This is the front end of a servo motor that drives a robot joint. It carries the shaft's front bearing and joins the motor to an oil-filled casting. Its mounting face is level 0, and the motor lies on the plus side.

- Casting: 95 mm pilot bore, flat face round it, four M8 threads on a 145 mm circle at 45°.
- Motor casing: 125 mm square, 100 mm bore, end face at level 16, M5 threads at (±30, ±52). Its corners are cut back, so the M8 screws can be reached.
- Bearing 52 × 15 mm, from level 4 to 19.
- Shaft seal 25 × 40 × 7 mm, from level −4 to 3.
- Torque: 11 N m rated, about 27 N m peak.
- No oil may pass the joint with the casting.
- Bearing, pilot and casing must share one axis.
- 800 a year.

Everything here hangs on concentric seats, so I mill the shield from 6061 plate, with bearing seat and casing spigot in one clamping.

The body is a 125 mm square, 16 mm thick. A 94.97 mm spigot stands 4 mm out at the front, and a 99.97 mm one 3 mm at the rear; each has 0.03 mm of play. The bearing seat is 0.01 mm under the ring's size and ends at level 4. The seal's 40 mm bore runs on from there to the front. The seal is pressed in from the front, once the shaft sits in its bearing. A sharp edge at level −4 could shave the seal's rim and let oil past it, so that edge has a chamfer, 1 mm long at 20° to the axis. It opens the bore's mouth to 40.7 mm, and 6 of the seal's 7 mm still sit in the parallel bore.

A groove from 99 to 107 mm across, 2.4 mm deep, takes an O-ring of 3 mm cord and squeezes it by 0.6 mm.

The M5 screws come from the front, so that casing and shield form one unit before mounting. Their heads lie in 10 mm counterbores, 6 mm deep, and stay under the mounting face. The counterbores lie outside the O-ring, with 1.5 mm of wall between.

CAD program (CadQuery, mm):

```python
"""Front shield."""

import math
import cadquery as cq

LEAD_IN = 0.5
REGISTER = 0.03  # play of the pilots
RING_FIT = 0.01  # bearing seats: shafts k5, housings N7
CLEARANCE = {3: 3.4, 4: 4.5, 5: 5.5, 6: 6.6, 8: 9, 10: 11}
MOTOR_SIDE = 125
MOTOR_PILOT = 95
MOTOR_CIRCLE = 72.5
STATOR_D = 100
CASING_START = 16
SHIELD_SPIGOT = 3
MOTOR_TIES = [(x, y) for x in (-30, 30) for y in (-52, 52)]
SEAL_BORE, SEAL_LEAD = 40, (1, 20)  # the seal comes from the front, over a chamfer: length, angle to the axis

FRONT_SHIELD_SPAN = (-4, CASING_START + SHIELD_SPIGOT)

# flange with a pilot on each side
shield = (
    cq.Workplane("XY")
    .rect(MOTOR_SIDE, MOTOR_SIDE)
    .extrude(CASING_START)
    .edges("|Z")
    .fillet(10)
    .copyWorkplane(cq.Workplane("XY"))
    .circle((MOTOR_PILOT - REGISTER) / 2)
    .extrude(FRONT_SHIELD_SPAN[0])
    .copyWorkplane(cq.Workplane("XY", origin=(0, 0, CASING_START)))
    .circle((STATOR_D - REGISTER) / 2)
    .extrude(SHIELD_SPIGOT)
)

# bearing seat and seal bore, with their lead-ins
bearing_r, seal_r = (52 - RING_FIT) / 2, SEAL_BORE / 2
bearing_floor = FRONT_SHIELD_SPAN[1] - 15
long, angle = SEAL_LEAD
flare = long * math.tan(math.radians(angle))
face, back = FRONT_SHIELD_SPAN
bore = (
    cq.Workplane("XZ")
    .polyline([
        (0, face),
        (seal_r + flare, face),
        (seal_r, face + long),
        (seal_r, bearing_floor - LEAD_IN),
        (seal_r + LEAD_IN, bearing_floor),
        (bearing_r, bearing_floor),
        (bearing_r, back - LEAD_IN),
        (bearing_r + LEAD_IN, back),
        (0, back),
    ])
    .close()
    .revolve(360, (0, 0), (0, 1))
)
shield = shield.cut(bore)

# screw holes, counterbored ties and O-ring groove
shield = (
    shield.copyWorkplane(cq.Workplane("XY"))
    .polarArray(MOTOR_CIRCLE, 45, 360, 4)
    .circle(CLEARANCE[8] / 2)
    .cutBlind(CASING_START)
    .copyWorkplane(cq.Workplane("XY"))
    .pushPoints(MOTOR_TIES)
    .circle(CLEARANCE[5] / 2)
    .cutBlind(CASING_START)
    .copyWorkplane(cq.Workplane("XY"))
    .pushPoints(MOTOR_TIES)
    .circle(10 / 2)
    .cutBlind(6)
    .copyWorkplane(cq.Workplane("XY"))
    .circle(107 / 2)
    .circle(99 / 2)
    .cutBlind(2.4)  # O-ring groove, ISO 3601-2
)

result = shield
```
